- Left deck and side wall of a crawler's removable, flooded cover.
- x rearward from the track's middle, y outward from the centre plane, z up from the ground.
- The wall lies on a frame plate, outer face y = 348. M6 threads at z = 350: eleven, 103 apart, x = -521 to 509.
- Two 6 mm pins at (-568, 342) and (148, 342) carry the cover's weight.
- Three M6 pads for the front cheek, same plane: (-864, 96), (-772, 122), (-692, 312).
- Deck at z = 450. The hood stands on it through (x, y) = (-876, 204), (-701, 219.5), (-655, 333), (392, 333). Ahead of the hood it meets its twin on the centre plane.
- Behind x = 392 the roof slopes to z = 362 at x = 576.
- Lamp foot: M4 at x = -730, y = 278 and 314.
- Skids run 50 above ground; stay above them.
- 40 a year.

Deck and wall meet in one straight edge almost 1.3 m long. Folding it gives a stiff angle and saves the longest weld on the cover, so I cut the panel as one blank of 2 mm 5052 and bend the wall down.

At the front the deck turns down 35 mm, and the tall cheek gets a folded lip 20 mm wide. Without that lip the cheek's leading edge would be a free 2 mm sheet where the crawler meets stones first. The lip stops at z = 124. Below it the edge rakes back to z = 54 and is still free sheet, held to its pad by the screw at (-864, 96), 17 mm behind the edge. The lip can't follow it down, because the skid's bracket stands 8 mm inside the wall there. The skid's ramp runs 3 to 4 mm ahead of this edge and meets a broad stone first, but a stone that passes outboard of the skid can still bend it. The cheek's lowest edge is at 54 mm, just above the skids.

The wall ends at z = 335. Two notches in its lower edge flare downward and lead it onto the pins. The cover then hangs at the right height with its screw holes in line, and one person can start the screws. Those holes are 7 mm for M6, to take up what welding moves.

The part in build123d (millimetres):

```python
"""Left side panel, mirrored from the right one: outward is -y here."""

import functools
import math
from build123d import *

LEFT, RIGHT = -1, 1
SIDES = (LEFT, RIGHT)
SIDE_NAME = {LEFT: "left", RIGHT: "right"}
CLEARANCE_HOLE = {3: 3.4, 4: 4.5, 5: 5.5, 6: 6.6, 8: 9, 10: 11, 12: 13.5}
FRAME_Y = 340
FRAME_T = 8
FRAME_OUT = FRAME_Y + FRAME_T
CHEEK_SCREWS = [(-864, 96), (-772, 122), (-692, 312)]
HULL_TOP = 300
SKIN, SKIN_BEND, WELD_GAP = 2, 2, 0.04
DECK_Z, COVER_Y, LEDGE_Y, SKIRT_Z = 450, FRAME_OUT + SKIN, 333, 335
NOSE_X, HIP_X, TAIL_X, TAIL_Z = -898, 392, 576, 362
BROW, RIDGE, SHOULDER, CHIN = Vector(-715, 67, 686), Vector(-35, 103, 724), Vector(-286, 257, 650), Vector(-876, 204, DECK_Z)
HIP, FLANK_FOOT = Vector(HIP_X, LEDGE_Y, DECK_Z), Vector(-655, LEDGE_Y, DECK_Z)
SHOULDER_TIP_X, SHOULDER_TIP_Z, VALLEY_X, VALLEY_FOOT_X = -649, 544, -645, -701
CHEEK_OUTLINE = [(-588, SKIRT_Z), (-742, 54), (-854, 54), (NOSE_X, 114)]
FASCIA = 35
CHEEK_LIP = 20
SKIRT_SCREW_X, SKIRT_SCREW_Z = [509 - 103 * k for k in range(11)], 350
COVER_SCREWS = [(x, SKIRT_SCREW_Z) for x in SKIRT_SCREW_X] + CHEEK_SCREWS
REST_PINS, REST_PIN = [(-568, 342), (148, 342)], (6, 12)  # the skirts rest on them, with the screw holes in line
LAMP_X = -730
LAMP_Y = 296
LAMP_FOOT_SCREWS = (-18, 18)


def facing(origin, z_dir, x_dir=None):
    return Plane(origin, x_dir or ((0, 1, 0) if abs(Vector(z_dir).X) > 0.9 else (1, 0, 0)), z_dir).location


def outward(s, x, y, z):
    """On side s, with the piece's z pointing away from the centre plane."""
    return facing((x, s * y, z), (0, s, 0))


def through(a, b, c):
    return Plane(a, z_dir=(b - a).cross(c - a))


def on_plane(plane, x=None, y=None, z=None):
    """The point of a plane that has the two given coordinates."""
    free = Vector(x is None, y is None, z is None)
    start = Vector(x or 0, y or 0, z or 0)
    return start + free * ((plane.origin - start).dot(plane.z_dir) / free.dot(plane.z_dir))


def across(point, s=LEFT):
    return Vector(point.X, s * point.Y, point.Z)


CHEEK_PLANE, FLANK_PLANE = through(BROW, RIDGE, CHIN), through(SHOULDER, HIP, FLANK_FOOT)
SHOULDER_TIP = on_plane(FLANK_PLANE, x=SHOULDER_TIP_X, z=SHOULDER_TIP_Z)
SHOULDER_PLANE = through(RIDGE, SHOULDER, SHOULDER_TIP)
VALLEY_WAY = CHEEK_PLANE.z_dir.cross(SHOULDER_PLANE.z_dir)
VALLEY = RIDGE + VALLEY_WAY * ((VALLEY_X - RIDGE.X) / VALLEY_WAY.X)
VALLEY_FOOT = on_plane(CHEEK_PLANE, x=VALLEY_FOOT_X, z=DECK_Z)
FOLDS = [("top", "left cheek"), ("top", "right cheek"), ("back", "tail")] + [(f"{side} {a}", f"{side} {b}") for side in SIDE_NAME.values() for a, b in
                                                                             (("shoulder", "flank"), ("deck", "skirt"), ("deck", "fascia"), ("skirt", "lip"), ("front", "gusset"))]


@functools.cache
def facets():
    """Each facet's corners, anticlockwise from outside."""
    corner, hem, deck_end, tail_end = Vector(NOSE_X, COVER_Y, DECK_Z), Vector(NOSE_X, COVER_Y, DECK_Z - FASCIA), Vector(HIP_X, COVER_Y, DECK_Z), Vector(TAIL_X, COVER_Y, TAIL_Z)
    lip_foot, lip_top = CHEEK_OUTLINE[-1][1] + 10, hem.Z - 2 * SKIN
    whole = {"top": [BROW, RIDGE], "back": [RIDGE, HIP], "tail": [HIP, deck_end, tail_end], "nose": [CHIN, BROW]}
    right = {"cheek": [BROW, RIDGE, VALLEY, VALLEY_FOOT, CHIN], "shoulder": [RIDGE, SHOULDER, SHOULDER_TIP, VALLEY], "flank": [SHOULDER, HIP, FLANK_FOOT, SHOULDER_TIP],
             "gable": [RIDGE, HIP, SHOULDER], "front": [SHOULDER_TIP, FLANK_FOOT, VALLEY_FOOT], "gusset": [VALLEY, SHOULDER_TIP, VALLEY_FOOT],
             "deck": [corner, across(corner, 0), across(CHIN, 0), CHIN, VALLEY_FOOT, FLANK_FOOT, HIP, deck_end], "fascia": [corner, hem, across(hem, 0), across(corner, 0)],
             "skirt": [corner, deck_end, tail_end, Vector(TAIL_X, COVER_Y, SKIRT_Z), *(Vector(x, COVER_Y, z) for x, z in CHEEK_OUTLINE), hem],
             "lip": [Vector(NOSE_X, COVER_Y - y, z) for y, z in ((0, lip_foot), (CHEEK_LIP, lip_foot), (CHEEK_LIP, lip_top), (0, lip_top))]}
    loops = {name: half + [across(p) for p in half[::-1]] for name, half in whole.items()}
    loops |= {f"{SIDE_NAME[s]} {name}": [across(p, s) for p in loop] for s in SIDES for name, loop in right.items()}
    return {name: loop if normal_of(loop).dot(loop[0] - Vector(0, 0, HULL_TOP)) > 0 else loop[::-1] for name, loop in loops.items()}


def sides_of(loop):
    return list(zip(loop, loop[1:] + loop[:1]))


def normal_of(loop):
    return sum((a.cross(b) for a, b in sides_of(loop)), Vector()).normalized()


def facet_plane(name):
    loop = facets()[name]
    return Plane(loop[0], loop[1] - loop[0], normal_of(loop))


def crease(name, a, b):
    """The facet beyond the side a to b, and the angle to it: positive over a ridge, negative in a valley."""
    way, normal = (b - a).normalized(), normal_of(facets()[name])
    for other, loop in facets().items():
        if any((q - p).normalized().dot(way) < -0.99999 and (p - a).cross(way).length < 0.01 and min((p - a).dot(way), (b - q).dot(way)) > 1 for p, q in sides_of(loop)):
            return other, math.atan2(normal.cross(normal_of(loop)).dot(way), normal.dot(normal_of(loop)))
    return None, 0


@functools.cache
def trimmed(name):
    """A facet's sides, set back for the bend or the corner weld at each: (start, end, next facet, angle)."""
    normal, lines = normal_of(facets()[name]), []
    for a, b in sides_of(facets()[name]):
        other, angle = crease(name, a, b)
        lean = math.tan(abs(angle) / 2)
        bent = (name, other) in FOLDS or (other, name) in FOLDS
        setback = (SKIN_BEND + SKIN * (angle > 0)) * lean if bent else SKIN * (angle > 0) * lean + WELD_GAP * bool(other)
        shift = normal.cross((b - a).normalized()) * setback
        lines.append([a + shift, b + shift, other, angle])
    for first, second in sides_of(lines):
        one, two = (first[1] - first[0]).normalized(), (second[1] - second[0]).normalized()
        if abs(sine := one.cross(two).dot(normal)) > 0.01:
            first[1] = second[0] = first[0] + one * ((second[0] - first[0]).cross(two).dot(normal) / sine)
    return lines


def facet_sketch(name, plane=None):
    """The flat of a facet, on its own plane or another."""
    own, corners = facet_plane(name), []
    for point in (p for line in trimmed(name) for p in line[:2]):
        if all((point - seen).length > 0.01 for seen in corners):
            corners.append(point)
    with BuildSketch(plane or own) as flat:
        Polygon(*((q.X, q.Y) for q in map(own.to_local_coords, corners)), align=None)
    return flat.sketch


def fold(name, other):
    """Section, axis and angle of the bend from one facet to the next."""
    a, b, _, angle = next(line for line in trimmed(name) if line[2] == other)
    d, c, _, _ = next(line for line in trimmed(other) if line[2] == name)
    way, normal = (b - a).normalized(), normal_of(facets()[name])
    start, end = a + way * (max((c - a).dot(way), 0) + SKIN), b + way * (min((d - b).dot(way), 0) - SKIN)
    section = Face(Wire.make_polygon([start, end, end - normal * SKIN, start - normal * SKIN]))
    axis = Axis(a - normal * (SKIN_BEND + SKIN), way) if angle > 0 else Axis(a + normal * SKIN_BEND, -way)
    return section, axis, math.degrees(abs(angle))


def folded_panel(base, *flanges):
    with BuildPart() as panel:
        for name in (base, *flanges):
            extrude(facet_sketch(name), SKIN, dir=-facet_plane(name).z_dir)
        for pair in FOLDS:
            if pair[1] in flanges:
                revolve(*fold(*pair))
    return panel.part


def make_right_side_panel():
    with BuildPart() as panel:
        add(folded_panel("right deck", "right skirt", "right fascia", "right lip"))
        with Locations(*(outward(RIGHT, x, COVER_Y, z) for x, z in COVER_SCREWS)):
            Hole(7 / 2, SKIN)
        with BuildSketch(Plane.XZ.offset(-COVER_Y)):  # each notch leads the skirt onto its pin
            with Locations(*((x, z + REST_PIN[0] / 2) for x, z in REST_PINS)):
                Polygon((-3.3, 0), (-3.3, -4), (-9, -12), (9, -12), (3.3, -4), (3.3, 0), align=None)
        extrude(amount=SKIN, mode=Mode.SUBTRACT)
        with Locations(*((LAMP_X, LAMP_Y + y, DECK_Z) for y in LAMP_FOOT_SCREWS)):
            Hole(CLEARANCE_HOLE[4] / 2, SKIN)
    return panel.part


right_piece = make_right_side_panel()

with BuildPart() as piece:
    mirror(right_piece, Plane.XZ)

result = piece.part
```
